- Job: one sheet of the toothed core of a brushless motor; 25 make a stack 5 mm high.
- Needed: 37,500 a year.
- Outside it: 42 magnets on a 100.8 mm circle, turning with 0.4 mm of air gap.
- Inside it: a 77.92 mm seat, glued, with a 2.6 mm round keyway centred 39.7 mm from the axis. The key must set a slot, not a tooth, at 45° from itself.
- On it: 36 coils, one per tooth, each 6.7 wide and 7.6 long, of 0.74 mm wire laid in from outside. The slots get 0.2 mm of epoxy first.
- Flux: about 27.6 µWb through each tooth, alternating at up to 1,500 Hz.
- Lowest mass that carries the flux.

At 1,500 Hz eddy currents set the thickness, so the sheet is 0.2 mm electrical steel. With 37,500 a year and 36 slots in each, a progressive die pays. The strip carries bonding varnish; the blanks stack in the die and are baked into a core.

The teeth are 3.3 mm wide: 27.6 / (3.3 × 5) = 1.7 T. The yoke, from 78 to 82 mm, carries half a tooth's flux each way: 13.8 / (2 × 5) = 1.4 T. More steel would only add mass.

Tips 6.6 wide start at radius 49.1 and keep the coils on. About 2 mm stays open between them, 1.5 after coating, for the 0.74 mm wire to pass. Slot corners are rounded 0.25.

A 2.4 mm round key stands 0.5 into the bore. It lies at the root of a tooth, where the yoke is backed by steel, and also lines up the blanks in the die.

The part in FreeCAD (millimetres):

```python
"""Lamination."""

import math
import FreeCAD as App
import Part
from FreeCAD import Vector

BASE_SPOKES = 4  # they carry the seat inside the core, 90 degrees apart, the first on +X
TEETH = 36
SHEET_T = 0.2
CORE_D = 100
CORE_BORE = 78
YOKE_D = 82
TOOTH_W = 3.3
TIP_W = 6.6
TIP_UNDER = 49.1
SLOT_R = 0.25
KEY_D = 2.4  # round key in the bore
KEY_H = 0.5
KEY_AT = CORE_BORE / 2 - KEY_H + KEY_D / 2
TOOTH_PITCH = 360 / TEETH
FIRST_TOOTH = TOOTH_PITCH / 2  # a slot faces each spoke
KEY_ANGLE = 180 / BASE_SPOKES  # at the root of a tooth, midway between two spokes


def polar(r, degrees):
    return r * math.cos(math.radians(degrees)), r * math.sin(math.radians(degrees))


def stator_slot():
    """The slot on +X, between two teeth, open to the outside."""
    root = math.sqrt((YOKE_D / 2) ** 2 - (TOOTH_W / 2) ** 2)
    # one flank, along and across the tooth at -FIRST_TOOTH
    flank = [
        Vector(root, TOOTH_W / 2, 0),
        Vector(TIP_UNDER, TOOTH_W / 2, 0),
        Vector(TIP_UNDER, TIP_W / 2, 0),
        Vector(CORE_D / 2 + 1, TIP_W / 2, 0),
    ]
    turn = App.Rotation(Vector(0, 0, 1), -FIRST_TOOTH)
    lower = [turn.multVec(p) for p in flank]
    upper = [Vector(p.x, -p.y, 0) for p in reversed(lower)]
    sides = Part.makePolygon(lower + upper)
    bottom = Part.Arc(upper[-1], Vector(YOKE_D / 2, 0, 0), lower[0]).toShape()
    slot = Part.Face(Part.Wire(sides.Edges + [bottom])).extrude(Vector(0, 0, SHEET_T))
    corners = [e for e in slot.Edges
               if e.BoundBox.ZLength > SHEET_T / 2 and e.CenterOfMass.x < CORE_D / 2]
    return slot.makeFillet(SLOT_R, corners)


slot = stator_slot()
slots = [slot.rotated(Vector(0, 0, 0), Vector(0, 0, 1), i * TOOTH_PITCH) for i in range(TEETH)]

lamination = Part.makeCylinder(CORE_D / 2, SHEET_T)
lamination = lamination.cut(Part.makeCylinder(CORE_BORE / 2, SHEET_T))
key = Part.makeCylinder(KEY_D / 2, SHEET_T, Vector(*polar(KEY_AT, KEY_ANGLE), 0))
lamination = lamination.fuse(key).removeSplitter()
lamination = lamination.cut(slots)

result = lamination
Part.show(result)
```
